- Closes the front or the rear of a box column that carries a welding robot.
- Datum: middle of the lower edge, on the floor plate.
- The column's top plate rests 795 mm above the datum.
- Two side walls, 10 mm thick, butt against the inner face. Their outer faces lie 215 mm either side of the middle.
- Two gussets, 10 mm thick and 150 mm high, stand on the outer face at 120 mm either side of the middle.
- The opposite wall's middle plane is 460 mm away.
- Load: a tilting moment of 3,800 Nm from the robot, in either direction.
- The closed column needs an opening near its top.
- Indoors, with weld spatter. 3,000 a year.

The wall is a flat rectangle, 430 x 795 mm, so that it covers the ends of both side walls. It is laser cut from 10 mm S235, which welds without preheating, and is painted after welding.

Strength does not decide the thickness. The moment puts 3,800 / 0.46 = 8.3 kN into the wall. At its narrowest, beside the opening, that is 8,300 / (355 × 10) = 2.3 MPa. Ten millimetres matches the side walls and gussets, so one thickness of plate serves them all.

The opening is a round hole of 75 mm, centred 661 mm up. It lies well above the gussets and their welds, and the laser cuts it in the same pass as the outline.

The part in FreeCAD (millimetres):

```python
"""Pedestal front, lying flat: x runs across the wall, y up it from the datum, z through its thickness."""

import FreeCAD as App
import Part
from FreeCAD import Vector

PEDESTAL_HEIGHT = 850
TOP_T, FLOOR_T, WALL_T = 30, 25, 10  # floor and walls
COLUMN = (-195, 275, -215, 215)
COLUMN_HEIGHT = PEDESTAL_HEIGHT - TOP_T - FLOOR_T
HAND_HOLE = (75, 164)  # diameter; its centre, below the upper face of the top plate

piece = Part.makeBox(COLUMN[3] - COLUMN[2], COLUMN_HEIGHT, WALL_T, Vector(COLUMN[2], 0, 0))
hand_hole = Part.makeCylinder(HAND_HOLE[0] / 2, WALL_T + 2, Vector(0, COLUMN_HEIGHT + TOP_T - HAND_HOLE[1], -1))

result = piece.cut(hand_hole)
Part.show(result)
```
